This front half of a desk robot's head carries its face and half its neck bearing. Datum: neck axis; z from the desk, y negative forward.

- Rear half: meets at y 0. Four 2 mm screws from behind, at x ±15, z 83 and x ±15.5, z 49, reach y -9.
- Window: 52.2 x 41.7, from z 46.4 to 88.1, seat at y -17.6.
- Display: 41 x 23 visible, centre z 66. Its carrier rests at y -13.2, held at x ±8.3, z 83 and 49.
- Camera barrel: 5 across, z 84.2.
- Ears: rims 22.2 across on seats at x ±28.4, z 64; necks 18 across with a 2 mm key on top, and flanges 20.4 across inside the wall.
- Neck post: 14 across, between a 20 mm collar at z 42.3, coned upward by 4° toward the post, and a 20 mm flange from z 44.65 to 46.75. A gap in the flange must stop the head at 34° each way.
- Body roof: z 41.1.

Loads: 110 N down, 30 N sideways, a 90 N pull up shared with the rear half, 0.34 N m at the stop. Indoors; 50,000 yearly.

ABS suits a visible, handled shell: it is tough and takes a matt texture from the mould. Walls are mostly 1.5 to 2 mm, but the sides just outside the ear seats reach 3.3 mm and the floor beside the collar about 3 mm. These cool over twice as slowly as 2 mm, and must be packed longer against sinks. The shell draws forward, so the bosses, pins and ribs point to the open back; the ear seats and the half bearing are open at the seam, so the core forms them too and no slides are needed. The ear flats have no draft, so their steel is polished along the draw.

A wall 1.6 mm thick behind the window serves as its ledge. It is opened 42 x 24 mm for the display, with 5.6 mm for the camera. Two bosses take the carrier's screws, and two carry pins that locate it.

The floor fits between collar and flange with a bore of 14.3 mm. It follows the collar's cone, but a press alone does not centre the head: 4° is a slope of 0.07, and friction between the plastics is 0.1 or more. The bore keeps it within 0.15 mm of the axis. In the flange's gap stands a rib 2.9 mm wide and about 1.9 mm high. The twist puts 39 N on it at 8.75 mm radius, about 9 MPa over the contact.

A lip 1.5 mm high over the crown and lower corners lines up the rear half.

The part in CadQuery (millimetres):

```python
"""Head front shell."""

import math
import cadquery as cq

WALL = 2.0
DRAFT = 1.0
RIB_DRAFT = 0.6
RIB = 1.2
LIP_HIGH = 1.5
LIP_OUT = 1.05
LIP_IN = 1.97
PILOT = 1.6
BOSS = 4.2
SIDE_WALL = 1.5
FOAM = 0.7
POST_R = 7
COLLAR_R = 10
NECK_PLAY = 0.15
THRUST_Z = 42.3
LAND_Z = 44.5
HEAD_FLOOR = 44.7
FLANGE_TOP = 46.75
THRUST_SLOPE = math.tan(math.radians(4))
STOP_WIDE = 3
STOP_HIGH = 1.7
EAR_Z = 64
HEAD_SEAM = (30.6, 29, 22.4, 2.5, 3.8)  # half width; height above and below the ear line; fullness above and below
HEAD_END = (27.3, 25.3, 18.8, 2.95, 3.4)
BEZEL_Y = -19
HEAD_PROFILE = [(30.63, -1), (30.3, 7), (29.3, 13.5), (27.3, -BEZEL_Y)]  # half width, distance from the seam
WINDOW = (26.1, 24.1, 17.6, 2.95, 3.3)
WINDOW_GAP = 0.15
WINDOW_SEAT_Y = -17.6
FACE_WALL_Y = -16
CAMERA_Z = 84.2
BARREL_D = 5
DISPLAY_Z = 66
DISPLAY_THICK = 2.1
ACTIVE_WIDE = 41
ACTIVE_HIGH = 23
CARRIER_Y = FACE_WALL_Y + FOAM + DISPLAY_THICK
CARRIER_THICK = 1.3
CARRIER_SCREWS, CARRIER_PINS, CARRIER_PIN_D = [(-8.3, 83), (8.3, 49)], [(8.3, 83), (-8.3, 49)], 1.8
HEAD_SCREW_UP, HEAD_SCREW_LOW, HEAD_BOSS_Y = (15, 83), (15.5, 49), -4
EAR_X = 28.4
EAR_R = 11.1
EAR_NECK_R = 9
EAR_FLANGE_R = 10.2
EAR_KEY = 2


def across(y, z=0):
    """The upright plane at y, with the product's x and z; its normal points to the front."""
    return cq.Workplane("XZ", origin=(0, y, z))


def pair(x, z):
    return [(-x, z), (x, z)]


HEAD_SCREWS = pair(*HEAD_SCREW_UP) + pair(*HEAD_SCREW_LOW)


def spots(places, tool):
    """Copies of a tool at places (x, z)."""
    copies = cq.Workplane()
    for x, z in places:
        copies = copies.union(tool.translate((x, 0, z)))
    return copies


def oval(y, half, above, below, n_above, n_below, inset=0, count=48):
    """An outline at y between an ellipse (n = 2) and a rectangle, widest on the ear line."""
    points = []
    for k in range(count):
        turn = 2 * math.pi * (k / count - 0.25)
        c, s = math.cos(turn), math.sin(turn)
        high, n = (above, n_above) if s > 0 else (below, n_below)
        r = (abs(c / (half - inset)) ** n + abs(s / (high - inset)) ** n) ** (-1 / n)
        points.append((r * c, r * s))
    return across(y, EAR_Z).spline(points, periodic=True, parameters=list(range(count + 1)), makeWire=True)


def stations(profile, count):
    """Points at even steps along a smooth profile, each with its direction."""
    curve = cq.Edge.makeSpline([cq.Vector(*p, 0) for p in profile])
    return [(curve.positionAt(k / (count - 1)), curve.tangentAt(k / (count - 1))) for k in range(count)]


def growth(y0, y1, draft=RIB_DRAFT):
    return 2 * abs(y1 - y0) * math.tan(math.radians(draft))


def pin(d, y0, y1):
    """A round boss or core pin on the y axis: d across at y0, and growing toward y1 in front of it."""
    return cq.Workplane(obj=cq.Solid.makeCone(
        d / 2, (d + growth(y0, y1)) / 2, y0 - y1, cq.Vector(0, y0, 0), cq.Vector(0, -1, 0)))


def rib(wide, high, y0, y1, draft=RIB_DRAFT):
    """A rib or pad about the y axis: wide by high at y0, and growing toward y1."""
    more = growth(y0, y1, draft)
    return (
        across(y0).rect(wide, high)
        .workplane(offset=y0 - y1).rect(wide + more, high + more)
        .loft(ruled=True)
    )


def pilot(y0, y1):
    """The pilot hole of a thread-forming screw on the y axis, with its lead-in at y0."""
    return (
        cq.Workplane("XY")
        .polyline([(0, y0), (PILOT / 2 + 0.3, y0), (PILOT / 2, y0 - 0.3), ((PILOT - growth(y0, y1)) / 2, y1), (0, y1)])
        .close()
        .revolve(360, (0, 0, 0), (0, 1, 0))
    )


def turned(*points):
    """A ring or disc about z, from the corners (radius, z) of its section."""
    return cq.Workplane("XZ").polyline(points).close().revolve(360, (0, 0, 0), (0, 1, 0))


def between_walls(x, z0, z1):
    """What lies between two flat side walls, a floor and a ceiling, all drafted from the seam."""
    less = growth(0, 45, DRAFT)
    return rib(2 * x - less, z1 - z0 - less, -45, 5, draft=DRAFT).translate((0, 0, (z0 + z1) / 2))


def thrust(r):
    return r, THRUST_Z + (COLLAR_R - r) * THRUST_SLOPE


def land(r):
    """The head's upper bearing face."""
    return r, LAND_Z + (r - POST_R) * THRUST_SLOPE / 2


def head_skin(inset=0):
    """The front half of the head, solid, running on past the seam; with an inset it lies that far under the skin."""
    sections = []
    for p, way in stations(HEAD_PROFILE, 8):
        share = (HEAD_SEAM[0] - p.x) / (HEAD_SEAM[0] - HEAD_END[0])
        row = [a + (b - a) * share for a, b in zip(HEAD_SEAM, HEAD_END)]
        sections.append(oval(-(p.y + inset * way.x), *row, inset * way.y).val())
    return cq.Workplane(obj=cq.Solid.makeLoft(sections))


def head_room():
    return (
        head_skin(WALL)
        .intersect(between_walls(EAR_X - SIDE_WALL, HEAD_FLOOR, 110))
        .union(turned((0, LAND_Z), land(POST_R), land(COLLAR_R + 0.3), (COLLAR_R + 0.3, FLANGE_TOP), (0, FLANGE_TOP)))  # the seat for the neck's flange
        .cut(across(FACE_WALL_Y, EAR_Z).rect(200, 200).extrude(50))
    )


def ear_seat(way):
    """The flat for an ear, with the hole for its neck and the notch for its key."""
    inside = -SIDE_WALL - 0.6
    seat = turned((0, inside), (EAR_NECK_R + 0.1, inside), (EAR_NECK_R + 0.1, 0), (EAR_R + 0.1, 0), (EAR_R + 1, 40), (0, 40))
    notch = (
        cq.Workplane("XY", origin=(0, EAR_NECK_R, 0))
        .rect(EAR_KEY + 0.2, 2 * (EAR_FLANGE_R - EAR_NECK_R + 0.1))
        .extrude(inside)
    )
    return cq.Workplane(obj=seat.union(notch).val().moved(ear_place(way)))


def ear_place(way):
    return cq.Location(cq.Plane(origin=(way * EAR_X, 0, EAR_Z), xDir=(0, way, 0), normal=(way, 0, 0)))


def neck_bearing():
    """The bore and thrust face in which the head turns on the post."""
    bore, collar = POST_R + NECK_PLAY, COLLAR_R + 0.3
    return turned((0, THRUST_Z - 3), (collar, THRUST_Z - 3), thrust(collar), thrust(bore), (bore, HEAD_FLOOR + 1), (0, HEAD_FLOOR + 1))


def head_lip():
    """The lip, over the crown and at the two lower corners."""
    ring = oval(0, *HEAD_SEAM, LIP_OUT).extrude(-LIP_HIGH).cut(oval(0, *HEAD_SEAM, LIP_IN).extrude(-LIP_HIGH))
    crown = across(0, EAR_Z).center(0, 24).rect(50, 20).extrude(-LIP_HIGH)
    corners = across(0, EAR_Z).pushPoints(pair(18.5, -20)).rect(13, 16).extrude(-LIP_HIGH)
    return ring.intersect(crown.union(corners))


def window_recess():
    return oval(WINDOW_SEAT_Y, *WINDOW, -WINDOW_GAP).extrude(3)


deep = FACE_WALL_Y - 1
fittings = spots(HEAD_SCREWS, pin(BOSS, HEAD_BOSS_Y, deep))
for (x, z), up in ((HEAD_SCREW_UP, 4), (HEAD_SCREW_LOW, -4)):
    fittings = fittings.union(spots(pair(x, z + up), rib(RIB, 8, HEAD_BOSS_Y - 2, deep)))
fittings = (
    fittings
    .union(spots(CARRIER_SCREWS + CARRIER_PINS, pin(BOSS - 0.2, CARRIER_Y, deep)))
    .union(spots(CARRIER_PINS, pin(CARRIER_PIN_D, CARRIER_Y + CARRIER_THICK + 0.5, deep)))
    .union(spots([(0, HEAD_FLOOR)], rib(STOP_WIDE - 0.1, 2 * STOP_HIGH, -POST_R - 0.5, deep)))  # the neck's stop rib
)

display = (
    across(FACE_WALL_Y, DISPLAY_Z)
    .rect(ACTIVE_WIDE + 1, ACTIVE_HIGH + 1)
    .extrude(WALL)
    .edges("|Y")
    .fillet(1)
)
camera = across(FACE_WALL_Y, CAMERA_Z).circle(BARREL_D / 2 + 0.3).extrude(WALL)

shell = (
    head_skin()
    .cut(across(0, EAR_Z).rect(200, 200).extrude(-50))
    .cut(head_room().cut(fittings))
    .union(head_lip())
    .cut(window_recess())
    .cut(ear_seat(-1))
    .cut(ear_seat(1))
    .cut(neck_bearing())
    .cut(display)
    .cut(camera)
    .cut(spots(HEAD_SCREWS, pilot(HEAD_BOSS_Y, HEAD_BOSS_Y - 11)))
    .cut(spots(CARRIER_SCREWS, pilot(CARRIER_Y, WINDOW_SEAT_Y)))
)

result = shell
```
